Three of a drone's rotors turn clockwise, seen from the side their lift points to. Each has two blades that fold for transport. This is one blade.

- A rotor lifts 28 N at 6,600 rpm, for at most 0.6 N m of shaft torque.
- The blade swings on a 4.9 mm pin, 20 mm from the shaft and parallel to it.
- Two hub bars hold it between a nylon washer and a spring washer, both 10 mm across, with 4.4 mm of height for the blade. The bars' ends are 14.5 mm across.
- It folds by 130° either way.
- Nothing may reach beyond 222 mm from the shaft; the next rotor is close.
- Rain, grit, and careless hands in the field.
- 3,600 a year.

Half a rotor's lift is 14 N, but the spin loads the blade far more: 13.4 g with its centre 106 mm out, at 691 rad/s, pulls with 680 N. Glass-filled nylon bears that and survives knocks. It is moulded with the gate at the root, so the fibres lie along the pull.

The root is a 12.5 mm eye, 4.4 mm thick, with a 5.1 mm bore. Across the bore the pull gives about 21 MPa, and in the neck beyond the eye about 25 MPa.

The tip is at 218.5 mm. From 75 mm outward the twist keeps one pitch, about 146 mm a turn: 17° there, 12.5° at 105 mm, 6° at the tip. It peaks at 20° at 54 mm and flattens out from there to meet the level eye. The chord is widest at 105 mm, 33 mm, and the thickness falls from 4 to 1.2 mm, so little mass sits far out.

The trailing edge is 0.7 mm blunt, so that the mould fills and the edge does not chip.

The model, in CadQuery:

```python
"""CW blade. The origin lies on the pin's axis, at half the eye's height; x runs outward, z the way the lift points.
The radii in BLADE count from the shaft, which stands at x = -20."""

import math
import cadquery as cq


def slope(angle):
    return math.tan(math.radians(angle))


PIVOT_R, PIVOT_D, BLADE_ROOT_D, BLADE_ROOT_T = 20, 5, 12.5, 4.4
BLADE = [(23.5, 4.4, 4.4, 4, 0), (28, 5.2, 4.6, 3.9, 4), (38, 7.5, 7.1, 3.6, 14), (54, 10.2, 12, 3.3, 20), (75, 12.7, 16.1, 3.1, 17), (105, 15, 17.4, 2.8, 12.5),
         (135, 14.8, 16, 2.5, 10), (165, 13, 13.5, 2.1, 8), (192, 10, 9.6, 1.7, 7), (208, 7.3, 6.4, 1.4, 6.5), (218.5, 4.8, 3.7, 1.2, 6)]
BLADE_LAND = 0.7  # blunt trailing edge


def blade_section(radius, lead, trail, thick, angle):
    """A cambered aerofoil, its leading edge toward +y."""
    def point(share, way):
        y = lead - share * (lead + trail)
        half = thick * 1.3 * math.sqrt(share) * (1 - share) * (1 - BLADE_LAND / thick / 3) + BLADE_LAND / 2 * share
        camber = min(angle / 6, 1) * 0.9 * thick * share * (1 - share)
        return y, y * slope(angle) + camber + way * half

    shares = (1, 0.75, 0.5, 0.3, 0.14, 0.04)
    back = [point(s, 1) for s in shares] + [point(0, 0)] + [point(s, -1) for s in reversed(shares)]
    return cq.Workplane("YZ", origin=(radius - PIVOT_R, 0, 0)).spline(back).close().val()


def make_ccw_blade():
    radius, half = BLADE_ROOT_D / 2, BLADE_ROOT_T / 2
    root = (
        cq.Workplane("YZ")
        .polyline([(0, -half), (radius - 0.05, -half), (radius, 0), (radius - 0.05, half), (0, half)])
        .close()
        .revolve(360, (0, 0), (0, 1))
    )
    eye = cq.Workplane("XY").circle((PIVOT_D + 0.1) / 2).extrude(BLADE_ROOT_T, both=True)
    blade = cq.Solid.makeLoft([blade_section(*row) for row in BLADE])
    return cq.Workplane(obj=blade).union(root).cut(eye)


result = make_ccw_blade().mirror("XZ")
```
